Under the clear dome of a toy car, this piece throws the light of four LEDs upward and outward and carries the ornaments. With x right, y forward from the rear axle and z up from the floor, it lies on the chassis roof at z 76 and under the dome's foot at z 77.4, an oval 64.8 mm wide from y −6.3 to 60.5, and all three share screws at (±26, −6); a 32 mm light board, its top at z 77, hangs below by screws at (±11, 20), with LEDs on a 9.5 mm radius; a prism disc at z 88 and a mirror above it have 3.15 mm bores on (0, 19); and a trim ring of 29.2 mm radius about (0, 26) has 1.85 mm pegs at (±19.6, 45.6). The chassis roof is open under the board, from x −22.5 to 22.5 and from y −9 forward, and ends at y 22, but a gearbox top at z 64.5 lies below y 50, and a leaning hand can put 22 N on that end; make 200,000 a year.

The face has to shine and the back has to hold a board, so I mould it in ABS, which takes a bright metal coat well, and mask the faces that will be cemented.

A 1.4 mm plate follows the dome's oval. Over the light board it rises into a hollow, sixteen-sided hill, and the facets break up the light. Four 5.6 mm holes let the LEDs through, and two bosses inside the hill take the board's screws.

A post on top carries disc and mirror on one 3 mm peg, so both are centred by the same feature. Five raised rays and two upright mirror boards fill the space in front.

The front half would overhang the chassis roof and bend under a leaning hand. A 3 mm foot therefore reaches down to within 0.1 mm of the gearbox at y = 50.

The part in CadQuery (millimetres):

```python
"""Reflector."""

import math
import cadquery as cq

DRAFT = 1
RIB_DRAFT = 0.6
PILOT = 1.9
SCREW_HOLE = 2.5
BOSS = 5
AXLE_Z = 36
CHEEK = 76
MODULE = 0.5
PINION = 10
FIRST_TEETH = (50, 16)
MOTOR_R = 11.9


def centres(a, b, module=MODULE):
    return module * (a + b) / 2


FRONT_MOTOR_Z = AXLE_Z + centres(PINION, FIRST_TEETH[0])
TOP_SCREW, EAR_H = (26, -6), 1.4  # holds upper chassis, reflector and dome in the shell
DOME_FOOT = CHEEK + EAR_H
DOME_ROWS = [
    (DOME_FOOT, -6.3, 60.5, 32.4, 2.4),
    (84, -6, 59.5, 31.8, 2.35),
    (91, -5.3, 56.2, 30, 2.25),
    (97, -4.2, 50.8, 27, 2.15),
    (101, -3.1, 45.3, 24, 2.05),
    (104, -2, 40, 21, 2),
]
RING_Y = 19
MOUND_TOP = 84
DISC_Z = 88
ROOF_LEDS = 4
ROOF_LED_R = 9.5
LIGHT_BOARD_Z = 75.8
LIGHT_BOARD_T = 1.2
LIGHT_SCREW_X = 11
GEM_PEG = 3
TRIM_Y, TRIM_R, BACK_ANGLE, TRIM_PEGS = 26, 29.2, 52, [(19.6, 45.6), (-19.6, 45.6)]
UP = (0, 0, 1)
DOWN = (0, 0, -1)
SIDES = (1, -1)
ON_BASE = (True, True, False)


def level(z, x=0, y=0):
    """Workplane for (x, y), facing up."""
    return cq.Workplane("XY", origin=(x, y, z))


def polar(r, degrees):
    return r * math.cos(math.radians(degrees)), r * math.sin(math.radians(degrees))


def pegs(places, way, d, length, draft=RIB_DRAFT):
    """Round bosses or holes that run along way from each place, narrowing by the draft."""
    tip = d / 2 - length * math.tan(math.radians(draft))
    return cq.Workplane("XY").newObject(
        [cq.Solid.makeCone(d / 2, tip, length, cq.Vector(*at), cq.Vector(*way)) for at in places]
    )


def pilots(places, way, depth):
    """Cored holes for tapping screws."""
    return pegs(places, way, PILOT, depth, RIB_DRAFT + 0.1)


def oval(tail, nose, half, full):
    """Points of a smooth closed plan; fullness 2 is an ellipse, 6 nearly square."""
    points = []
    for k in range(48):
        c, s = polar(1, 90 + 7.5 * k)
        r = (abs(c) ** full + abs(s) ** full) ** (-1 / full)
        points.append((half * r * c, (tail + nose) / 2 + (nose - tail) / 2 * r * s))
    return points


def light_ear(side, z):
    """The ear by which dome or reflector reaches its screw."""
    return (
        level(z)
        .center(side * (TOP_SCREW[0] - 3), TOP_SCREW[1] + 4)
        .slot2D(2 * math.hypot(3, 4) + 5.6, 5.6, -side * math.degrees(math.atan2(4, 3)))
        .extrude(EAR_H)
    )


def gem(rings):
    """A faceted solid about z through (radius, height, count) rings, each turned half a facet against the last."""
    count = rings[0][2]
    rows = [
        [cq.Vector(*polar(r, (k + i / 2) * 360 / count), z) for k in range(count)]
        for i, (r, z, _) in enumerate(rings)
    ]
    facets = [rows[0], rows[-1]]
    for low, high in zip(rows, rows[1:]):
        for k in range(count):
            facets.append([low[k - 1], low[k], high[k - 1]])
            facets.append([high[k - 1], low[k], high[k]])
    faces = [cq.Face.makeFromWires(cq.Wire.makePolygon(f, close=True)) for f in facets]
    return cq.Workplane(obj=cq.Solid.makeSolid(cq.Shell.makeShell(faces)))


def mound(wall=0):
    """The reflector's faceted hill."""
    return gem(
        [
            (23.6 - wall * 0.4, DOME_FOOT - 0.1 - wall, 16),
            (20.6 - wall * 0.4, 81.4 - wall, 16),
            (16.2 - wall * 0.4, MOUND_TOP - wall, 16),
        ]
    ).translate((0, RING_Y + 1, 0))


def make_reflector():
    y = RING_Y + 1
    seats = [(s * LIGHT_SCREW_X, y, LIGHT_BOARD_Z + LIGHT_BOARD_T) for s in SIDES]
    body = (
        level(CHEEK)
        .spline(oval(*DOME_ROWS[0][1:]), periodic=True, parameters=list(range(49)), makeWire=True)
        .extrude(EAR_H)
    )
    for s in SIDES:
        body = body.union(light_ear(s, CHEEK))
    body = body.union(mound())

    # rays in front of the hill
    rays = level(DOME_FOOT, y=y).polarArray(26, 62, 56, 5).box(9, 1.2, 1.2, centered=ON_BASE, combine=False)
    body = body.union(rays)

    # two upright boards inside the trim ring
    mirror_board = level(0).rect(1.6, 12).workplane(offset=12.4).rect(1.1, 8.8).loft().val()
    boards = (
        level(DOME_FOOT, y=TRIM_Y)
        .polarArray(TRIM_R - 7.4, BACK_ANGLE, 180 - 2 * BACK_ANGLE, 2)
        .eachpoint(lambda loc: mirror_board.moved(loc), True)
    )
    body = body.union(boards)

    body = body.cut(mound(EAR_H))
    body = body.union(pegs([(0, RING_Y, MOUND_TOP)], UP, 6.5, DISC_Z - MOUND_TOP, DRAFT))
    body = body.union(level(DISC_Z, y=RING_Y).circle(GEM_PEG / 2).extrude(4.2))
    body = body.cut(pegs([(0, RING_Y, MOUND_TOP - EAR_H)], UP, 3.6, 4, DRAFT))
    body = body.union(pegs(seats, UP, BOSS - 0.4, MOUND_TOP - 1 - seats[0][2], -RIB_DRAFT))  # for the light board
    body = body.cut(pilots(seats, UP, 5.6))
    body = body.cut(
        level(MOUND_TOP - EAR_H, y=y).polarArray(ROOF_LED_R, 45, 360, ROOF_LEDS).circle(2.8).extrude(EAR_H)
    )
    # stands on the front gearbox
    body = body.union(pegs([(0, 50, CHEEK)], DOWN, 3, CHEEK - FRONT_MOTOR_Z - MOTOR_R - 1.7))
    body = body.cut(
        level(CHEEK)
        .pushPoints([(s * TOP_SCREW[0], TOP_SCREW[1]) for s in SIDES])
        .circle(SCREW_HOLE / 2)
        .extrude(EAR_H)
    )
    return body.cut(level(CHEEK).pushPoints(TRIM_PEGS).circle(1).extrude(EAR_H))


result = make_reflector()
```
